- Couples a plain motor shaft to the sun gear of an oil-filled gearbox, and lets the motor come off while the oil stays in.
- Datum: the hub's face against the sun, z = 0, with z toward the motor.
- Sun: shank 12.04 across, 8.5 long.
- Motor shaft: 19.01 across, from z = 9.5 rearward. It must slide in by hand.
- Ball bearing 25 x 42 x 9, z = 8.5 to 17.5, held both ways. A circlip in the housing's bore lies in front of it, z = 6.75 to 8.5; its lugs reach in to 32.7 across.
- Seal 28 x 40 x 7, z = 21.5 to 28.5.
- In front, a 22 mm carrier bore surrounds it up to z = 3.5. The planets turn before its face, from z = -1.1 forward, and reach in to 6.6 from the axis.
- Room behind the seal: 45 across to z = 31, then 50, ending at z = 46.5.
- A key reaches in crosswise through 10 mm holes at z = 37, 13 mm off the axis.
- 10 N·m peak, 3,000 rpm, balanced. 3,000 a year.

Sun and motor shaft must share one axis, so both bores are cut in one chucking and ground. 42CrMo4 gives strength for the clamp and hardens where the seal runs.

The front bore, 12.00, holds the sun's shank with 0.04 of press. The rear bore is 19.035, which leaves the motor shaft 0.025 of clearance. Outside, a 20 mm nose enters the carrier. The bearing sits between a collar at z = 17.5 and a snap ring groove.

The clamp is a 40 mm collar. A cross slit frees its upper half from the hub, and a lengthwise slit parts that half into two jaws. One M5 screw, 13 off the axis in line with the access hole, draws them together. The seal track in front stays whole and round.

Slits and screw seat take metal from one side, so a flat 16.5 from the axis removes as much opposite.

CAD program (FreeCAD, mm):

```python
"""Clamp hub."""

import FreeCAD as App
import Part
from FreeCAD import Vector

ADAPTER_L, INPUT_L, HOUSING_L = 21, 24, 54
SHOULDER = 20  # from the output flange to the output shaft's shoulder
X_ADAPTER = -ADAPTER_L
X_INPUT = X_ADAPTER - INPUT_L
X_HOUSING = X_INPUT - HOUSING_L
X_CARRIER = X_HOUSING - SHOULDER
K6 = 0.01
SUN_SHANK_D = 12
WINDOW_SPAN = (56.5, 69)
HUB_BEARING, HUB_BEARING_Z = (25, 42, 9), 4  # 6905
HUB_SEAL = (28, 40, 7)
CLAMP_X = -12.5
CLAMP_OFFSET = 13
HUB_SETBACK = 0.5  # the nose stays clear of the planets when the motor's shaft has pushed the hub forward
X_HUB = X_CARRIER + WINDOW_SPAN[1] + HUB_SETBACK
MOTOR_D = 19
HUB_BORE_D = MOTOR_D + 0.035  # 19 F7: the shaft still slides in once the bearing is pressed on
HUB_L, HUB_NOSE_D, HUB_NOSE_L, HUB_FLOOR, CLAMP_D, CLAMP_START = 43.5, 20, 5.5, 8.5, 40, 30.5
SLIT_W, CLAMP_SEAT = 1.2, 7
BALANCE_FLAT, BALANCE_ANGLE = 16.5, -74  # this flat takes off as much as the slits and the screw's seat do on the other side
CLAMP_Z = CLAMP_X - X_HUB
HUB_COLLAR = X_INPUT + HUB_BEARING_Z + HUB_BEARING[2] - X_HUB
HUB_GROOVE = (24.3, HUB_COLLAR - HUB_BEARING[2] - 1.3, 1.3)  # snap ring SW 25: it has no lugs, and turns clear of those of the ring in the bore
HUB_OUTSIDE = [(HUB_NOSE_D - 1, 0), (HUB_NOSE_D, 0.5), (HUB_NOSE_D, HUB_NOSE_L), (HUB_BEARING[0] - 0.6, HUB_NOSE_L),
               (HUB_BEARING[0] + K6, HUB_NOSE_L + 0.3), (HUB_BEARING[0] + K6, HUB_COLLAR), (HUB_SEAL[0] - 0.8, HUB_COLLAR),
               (HUB_SEAL[0], HUB_COLLAR + 1), (HUB_SEAL[0], CLAMP_START), (CLAMP_D - 1, CLAMP_START), (CLAMP_D, CLAMP_START + 0.5),
               (CLAMP_D, HUB_L - 0.5), (CLAMP_D - 1, HUB_L)]
HUB_BORE = [(SUN_SHANK_D + 1, 0), (SUN_SHANK_D, 0.5), (SUN_SHANK_D, HUB_FLOOR), (HUB_BORE_D, HUB_FLOOR),
            (HUB_BORE_D, HUB_L - 0.5), (MOTOR_D + 1, HUB_L)]


def section(outside, bore=None):
    """Half section of a round piece; without a bore it is closed along the axis."""
    bore = bore or [(0, outside[0][1]), (0, outside[-1][1])]
    points = [Vector(0, d / 2, z) for d, z in [*outside, *bore[::-1]]]
    return Part.Face(Part.makePolygon(points + points[:1]))


def band(inner, outer, z, width):
    """Half section of a plain ring or groove."""
    return section([(outer, z), (outer, z + width)], [(inner, z), (inner, z + width)])


origin, axis = Vector(0, 0, 0), Vector(0, 0, 1)
hub = section(HUB_OUTSIDE, HUB_BORE).revolve(origin, axis, 360)
hub = hub.cut(band(HUB_GROOVE[0], CLAMP_D, *HUB_GROOVE[1:]).revolve(origin, axis, 360))

# A cross slit frees the upper half of the collar, and a long slit parts it into two jaws
hub = hub.cut(Part.makeBox(2 * CLAMP_D, CLAMP_D, SLIT_W, Vector(-CLAMP_D, 0, CLAMP_START)))
hub = hub.cut(Part.makeBox(SLIT_W, CLAMP_D, HUB_L, Vector(-SLIT_W / 2, 0, CLAMP_START + SLIT_W / 2)))

for d, x0, x1 in ((9.5, -CLAMP_D, -CLAMP_SEAT), (5.5, -CLAMP_SEAT, 0), (5, 0, CLAMP_D)):
    hub = hub.cut(Part.makeCylinder(d / 2, x1 - x0, Vector(x0, CLAMP_OFFSET, CLAMP_Z), Vector(1, 0, 0)))

flat = Part.makeBox(CLAMP_D, CLAMP_D, HUB_L, Vector(BALANCE_FLAT, -CLAMP_D / 2, CLAMP_START))
flat.rotate(origin, axis, BALANCE_ANGLE)
hub = hub.cut(flat)

result = hub.removeSplitter()
Part.show(result)
```
